This door closes the belly of a small quadcopter and holds its flight battery up. Players open it by fingernail after every flight.

Datum: centre of the opening, Z = 0 at the belly's outer face, up into the craft, front toward −X. The opening is 59 × 23 mm in a 0.9 mm skin. Four stops, 3.6 mm wide at Y ±7, reach 1.8 mm in over both ends, undersides at Z 0.9. In front lies a nail recess 9 mm wide and 2 mm deep; its roof ends at X −29.5 as a ledge with its top at Z 3.0.

The cell, 37 × 20 × 7.5 mm and 10 g, is centred at X −4 with its underside at Z 2.2, on a 2 mm foam pad. The bay's sides stand at Y ±11.4 up to Z 5.7. Its end walls, with their outer faces at X −23.8 and 15.8, begin only at Z 5.7 and leave the way below them free. A connector 4 mm high lies at X 22. Ahead of the bay there is room up to Z 14. It must stay shut in a 1 m fall. Yearly need: 100,000.

A door opened after every flight needs a latch that cannot get lost, so latch, tongue and plate are one ABS injection moulding.

The plate is 58.6 × 22.6 × 0.9 mm. The foam, squeezed from 2 to 1.3 mm, pushes on it all the time, so a 1 mm rim up to 4.5 mm high stiffens its sides and front. The rim fits between the cell and the bay's sides.

At the rear an 8 mm wide tongue reaches 1.6 mm over the belly's skin. At the front a barb hooks 0.9 mm over the ledge. The barb sits only 2.2 mm above the plate, and a straight leg that short could not bend 0.9 mm. The latch is therefore a U, 12 mm high and 1.4 mm thick: its outer leg hangs from the crown, and both legs flex. A nail should draw it back with about 5 N; that and the hold in a fall are to be tested. The crown is bevelled to swing past the ledge as the door turns in on its tongue.

The model, in CadQuery:

```python
"""Battery door. A shallow tray with a tongue at the rear and a U-shaped latch at the front, which a fingernail draws back with about 5 N.
X and Y are the brief's; Z = 0 lies 9.5 mm below the belly's outer face."""

import math
import cadquery as cq

WALL, SKIN = 1, 0.9  # the skin is the wall of hull, frame, door and battery bay
DRAFT, SLIGHT = 1, 0.6
BELLY_Z = 9.5
DOOR_FROM, DOOR_TO, DOOR_W, DOOR_PLAY, HOOK_PLAY = -29.5, 29.5, 23, 0.2, 0.1
DOOR_RIM = [(-25.3, 3.5), (-18, 4.5), (10, 4.5), (27, 1.5)]  # x, height of the rim that stiffens the door
TONGUE_W, TONGUE_L, LATCH_W, LATCH_T, LATCH_H, LATCH_GAP, BARB = 8, 1.6, 8, 1.4, 12, 1.9, 0.9
LATCH_FROM, LATCH_LEAD = DOOR_FROM + 0.6, 0.6  # set back and bevelled, so that its crown swings past the ledge
NAIL_DEEP = 2


def tan(degrees):
    return math.tan(math.radians(degrees))


def block(x0, x1, y0, y1, z0, z1, draft=DRAFT):
    """A drafted rib or pocket with these sides at z0, narrowing toward z1."""
    s = abs(z1 - z0) * tan(draft)
    return (
        cq.Workplane("XY", origin=((x0 + x1) / 2, (y0 + y1) / 2, z0))
        .rect(x1 - x0, y1 - y0)
        .workplane(offset=z1 - z0)
        .rect(x1 - x0 - 2 * s, y1 - y0 - 2 * s)
        .loft(ruled=True)
    )


FLOOR_Z = BELLY_Z + SKIN
LEDGE_Z = BELLY_Z + NAIL_DEEP + WALL  # the door's barb hooks over it

x0, x1, half = DOOR_FROM + DOOR_PLAY, DOOR_TO - DOOR_PLAY, DOOR_W / 2 - DOOR_PLAY
root, top, lean = LATCH_FROM + LATCH_T + LATCH_GAP, BELLY_Z + LATCH_H, LATCH_H * tan(1.5 * DRAFT)
hook, barb, (rim_from, _), (rim_to, _) = FLOOR_Z + HOOK_PLAY, LEDGE_Z + HOOK_PLAY, DOOR_RIM[0], DOOR_RIM[-1]

rim = (
    cq.Workplane("XZ")
    .polyline([(rim_from, FLOOR_Z), (rim_to, FLOOR_Z), *((x, FLOOR_Z + h) for x, h in DOOR_RIM[::-1])])
    .close()
    .extrude(half, both=True)
    .intersect(block(rim_from, rim_to, -half, half, FLOOR_Z, top, SLIGHT))
    .cut(block(rim_from + WALL, x1, WALL - half, half - WALL, FLOOR_Z, top, -SLIGHT))
)

latch = (
    cq.Workplane("XZ")
    .polyline([
        (LATCH_FROM, BELLY_Z), (LATCH_FROM + LATCH_T, BELLY_Z),
        (LATCH_FROM + LATCH_T + lean, top - LATCH_T), (root - lean, top - LATCH_T),
        (root, BELLY_Z), (root + LATCH_T, BELLY_Z), (root + LATCH_T - lean, top),
        (LATCH_FROM + lean + LATCH_LEAD, top), (LATCH_FROM + lean, top - 2 * LATCH_LEAD),
        (LATCH_FROM + 0.7 * lean, barb + 4), (DOOR_FROM - BARB, barb + 0.5),
        (DOOR_FROM - BARB, barb), (LATCH_FROM, barb),
    ])
    .close()
    .extrude(LATCH_W / 2, both=True)
    .intersect(block(x0 - 2 * BARB, root + 2 * LATCH_T, -LATCH_W / 2, LATCH_W / 2, BELLY_Z, top))
)

tongue = (
    cq.Workplane("XZ")
    .polyline([
        (x1 - TONGUE_L, FLOOR_Z), (x1, FLOOR_Z), (x1, hook), (DOOR_TO + TONGUE_L, hook),
        (DOOR_TO + TONGUE_L, hook + 1.2 * WALL), (x1 - TONGUE_L + WALL / 2, hook + 1.2 * WALL),
    ])
    .close()
    .extrude(TONGUE_W / 2, both=True)
)

door = (
    block(x0, x1, -half, half, FLOOR_Z, BELLY_Z)
    .cut(block(x0 - 1, root, -LATCH_W / 2 - 1, LATCH_W / 2 + 1, BELLY_Z, FLOOR_Z, 0))
    .union(rim)
    .union(latch)
    .union(tongue)
)

result = door
```
